A toy dog's tail wags about 20° each way, 1.6 times a second. This part turns the push of a moving fork into that wag and carries the tail's core. Datum: a point on the pivot axis, 3 mm above the top of its bearing.

- Bearing: ABS, split lengthwise, bore 4.2 mm, from 3 to 13.6 mm below the datum. A groove 6.3 mm across runs round it from 6.8 to 8.7 mm below.
- Fork: a slot 3.6 mm wide, 22.5 mm to the dog's left of the axis at datum height. It tilts as it swings.
- Tail core: a coil spring, 5.8 mm outside, 0.8 mm wire, 58 mm long. It leans back 41° from the pivot axis, starting from a point 2 mm above the datum, and its lower end sits 3.5 mm along that line.
- A child's hand bends the spring with up to 75 N mm. The toy's body shell keeps it off the lever.
- Needed: 100,000 a year.

Journal, arm and stem point three ways, yet one acetal moulding can hold them all, and acetal slides well in ABS and in the fork.

The journal is 4 mm across. Since the bearing closes round it in halves, a 5.9 mm collar can lie in the groove and keep the lever from lifting out. The arm tapers from 3.8 to 2.2 mm and ends in a 3.4 mm ball, because the fork tilts and a plain pin would jam in its slot.

The stem leans back 41°. It is 4.28 mm thick where the spring grips it, a little over the spring's 4.2 mm inside, and a barb 0.2 mm high catches between the coils. A short cross bar stops the spring at 3.5 mm. At the stem's foot, 4 mm thick, 75 N mm gives 75 / 6.3 = 12 MPa, and the arm sees at most 15. Both are low for acetal, so the spring gives way long before the lever.

The part in build123d (millimetres):

```python
"""Tail lever. A journal with a collar, a ball-ended arm for the fork, and a stem whose barb catches between the coils of the tail's spring.
The stem ends inside the body shell: a hand meets only the spring, which gives way at 75 N mm and puts 15 MPa into stem and arm."""

from build123d import *

TAIL_LEAN = 41
TAIL_ARM, TAIL_BALL, TAIL_JOURNAL, TAIL_STEM = 22.5, 3.4, 4, 3.5
TAIL_SPRING = (0.8, 5.8, 58)
TAIL_STEM_PLANE = Plane((0, 0, 2), x_dir=(1, 0, 0), z_dir=Vector(0, 0, 1).rotate(Axis.X, -TAIL_LEAN))

journal, spigot = TAIL_JOURNAL / 2, TAIL_SPRING[1] / 2 - TAIL_SPRING[0] + 0.04
with BuildPart() as lever:
    with BuildSketch(Plane.XZ):
        Polygon((0, -13), (journal - 0.4, -12.9), (journal, -12.5), (journal, -8.5), (journal + 0.95, -8.45), (journal + 0.95, -7.05),
                (journal, -7), (journal, 2), (0, 2), align=None)
    revolve(axis=Axis.Z)
    add(Solid.make_sphere(journal + 0.15, Plane((0, 0, 2), x_dir=(0, 0, 1), z_dir=(1, 0, 0))))
    add(Solid.make_cone(1.9, 1.1, TAIL_ARM, Plane((0, 0, 0), x_dir=(0, 0, 1), z_dir=(1, 0, 0))))
    add(Solid.make_sphere(TAIL_BALL / 2, Plane((TAIL_ARM, 0, 0), x_dir=(0, 0, 1), z_dir=(1, 0, 0))))
    with BuildSketch(Plane(TAIL_STEM_PLANE.origin, x_dir=(1, 0, 0), z_dir=-TAIL_STEM_PLANE.y_dir)):
        Polygon((0, 0), (2, 0), (spigot, TAIL_STEM - 2), (spigot, TAIL_STEM + 4), (spigot + 0.2, TAIL_STEM + 4.1), (spigot, TAIL_STEM + 5),
                (0, TAIL_STEM + 8), align=None)
    revolve(axis=Axis(TAIL_STEM_PLANE.origin, TAIL_STEM_PLANE.z_dir))
    with Locations(TAIL_STEM_PLANE.offset(TAIL_STEM - 0.7)):  # the spring's seat
        Cylinder(0.7, TAIL_SPRING[1] + 0.4, rotation=(0, 90, 0))

result = lever.part
```
